A spraying robot has a welded steel chassis with a low longitudinal member on each side. This piece is one stretch of it, and it also carries a lifting point.

- It fits between a flat plate in front and a cross tube behind, 311 mm apart, and passes its load to both. The cross tube's face is 30 mm high, from 205 to 235 mm above the floor.
- From the robot's centre plane, a web plate lies against its inner face at 285 mm and a lifting block against its outer face at 315 mm. It carries both.
- The lifting eye is 345 mm from the centre plane and 158 mm behind the front plate. If two of four eyes take the full robot, each pulls up with 2,870 N.
- The chassis is washed down often.
- 40 are needed a year.

The neighbours leave 30 mm of width, and the lift brings both bending and twist, so a closed square tube suits it: 30 × 30 × 3 in S235, sawn square to 311 mm.

Taken as simply supported, the sill sees 2,870 × 158 × 153 / 311 = 223 N m. With a section modulus of about 2,480 mm³ that is 90 MPa, even if the web plate gives no help. The eye pulls 45 mm outside the tube's middle. Each end takes half of that twist, at about 15 MPa of shear.

The flat sides give the web and the block a full face to weld to, and the ends need no shaping. Since both ends are welded shut, a 4 mm hole in the underside at mid-length lets hot air out during welding and in the coating oven.

CAD program (CadQuery, mm):

```python
"""Front sill."""

import cadquery as cq

SILL = 30
SILL_WALL = 3
NOSE_X = -710
CROSS_X = (-537, -190, 285, 655)
TAIL_X = 870
GUSSET_T = 6
SILL_SPANS = list(zip([NOSE_X + SILL / 2] + [x + SILL / 2 + GUSSET_T for x in CROSS_X], [x - SILL / 2 for x in CROSS_X] + [TAIL_X + SILL / 2]))
VENT_D = 4


def box_tube(w, h, wall, length, vent=False):
    """A hollow section along x, about the origin; a vent lets a tube breathe that is welded shut."""
    bore = cq.Workplane("XY").box(length, w - 2 * wall, h - 2 * wall).edges("|X").fillet(1)
    tube = cq.Workplane("XY").box(length, w, h).edges("|X").fillet(wall + 1).cut(bore)
    if vent:
        tube = tube.cut(cq.Workplane("XY").circle(VENT_D / 2).extrude(-h))
    return tube


k = 1

result = box_tube(SILL, SILL, SILL_WALL, SILL_SPANS[k][1] - SILL_SPANS[k][0], vent=k < 4)
```
